Until an air cylinder is piped up, both of its Rc 1/4 ports must be kept free of dust, which takes 6,000 covers a year. Each port opens in a flat, anodised aluminium face with a countersink 13.8 mm across, and the nearer one has its centre 11 mm from the face's edge. The cover sees no pressure, only handling and transport. A fitter should be able to take it off with bare fingers, leaving no residue in the thread, and should notice at once if it is still there.

A plastic plug would also close the port, but it stands out and can be knocked loose in a box. A flat film with a peelable adhesive does the job at 0.1 mm thick.

The disc is 20 mm across. That leaves a 3.1 mm ring of adhesive round the countersink, and keeps the disc 1 mm inside the edge of the face at the nearer port.

A tab 6 mm wide reaches 3 mm past the disc, so a finger can start the peel. For that the adhesive is coated on the disc alone and stops at its edge, because a tab stuck flat to the face would give the finger nothing to lift. Where it joins the disc the corners are rounded to 2 mm, so that the film peels off whole instead of tearing there.

The material is opaque, bright red PET, die-cut with its tab in one piece. Clear film lying flat on the face would be easily overlooked, tab and all, while red stands out against the aluminium and shows at once that the port is still covered. The model below shows only the film's shape; its comments give the colour and the adhesive's limit.

The model, in CadQuery:

```python
"""Port sticker."""

import cadquery as cq

FILM_T = 0.1  # opaque, bright red PET
STICKER_D = 20
TAB_D, TAB_REACH, TAB_BLEND = 6, 13, 2  # the tab by which a sticker is peeled; the adhesive stops at the disc's edge

disc = cq.Workplane("XY").circle(STICKER_D / 2).extrude(FILM_T)
tab = cq.Workplane("XY").moveTo(TAB_REACH - TAB_D / 2, 0).circle(TAB_D / 2).extrude(FILM_T)

sticker = (
    disc.union(tab)
    .edges("|Z")
    .filter(lambda corner: abs(corner.Center().y) > TAB_D / 4)
    .fillet(TAB_BLEND)
)

result = sticker
```
